Three small blades swing freely under the disc of a robotic mower and cut a circle of 105 mm radius at 3,000 rpm. Each hangs on a shoulder screw 78 mm from the spindle, with a shoulder 5.6 mm across and 1.4 mm long, and must be able to turn all the way round when it hits something hard. The disc's flat underside is 1 mm above the top of that shoulder's gap. Grass is wet and sandy, the motor has only 40 W, and owners replace the blades themselves. With three in each mower, production needs 60,000 a year.

Low power asks for a thin, sharp edge, and wet grass for a steel that hardens without rusting: stainless 420, 0.6 mm thick.

The blade is 35 mm long and 18 mm wide. Its hole lies off centre, with 26.6 mm outside it, so the outer corners run at √(104.6² + 9²) = 105 mm. The other 8.4 mm leaves sound metal behind the hole. At speed the 2.5 g blade pulls with about 22 N, which is only 6.5 MPa on the shoulder.

The hole is 6 mm, 0.4 mm larger than the shoulder, and the thickness leaves 0.8 mm of height free. Grit then does not stop the blade from swinging back.

Both long edges are ground at 20 degrees, so the disc can turn either way and a worn blade has a second edge. One stroke blanks and pierces it; hardening and grinding follow.

The part in CadQuery (millimetres):

```python
"""Blade. The pivot's hole is at the origin; both long edges are ground."""

import math
import cadquery as cq

CUT_R = 105
BLADE = (35, 18, 0.6)
BLADE_R = 78
BLADE_HOLE = 6
BLADE_BEVEL = 20
BLADE_CORNER = 0.5
BLADE_OUT = round(math.sqrt(CUT_R**2 - (BLADE[1] / 2) ** 2) - BLADE_R, 1)

long, wide, t = BLADE
bevel = t / math.tan(math.radians(BLADE_BEVEL))

outline = (
    cq.Workplane("XY")
    .box(long, wide, t, centered=(False, True, False))
    .edges("|Z")
    .fillet(BLADE_CORNER)
    .translate((BLADE_OUT - long, 0, 0))
)

blade = (
    cq.Workplane("YZ", origin=(BLADE_OUT, 0, 0))
    .polyline([(-wide / 2, 0), (wide / 2, 0), (wide / 2 - bevel, t), (bevel - wide / 2, t)])
    .close()
    .extrude(-long)
    .intersect(outline)
    .cut(cq.Workplane("XY").circle(BLADE_HOLE / 2).extrude(t))
)

result = blade
```
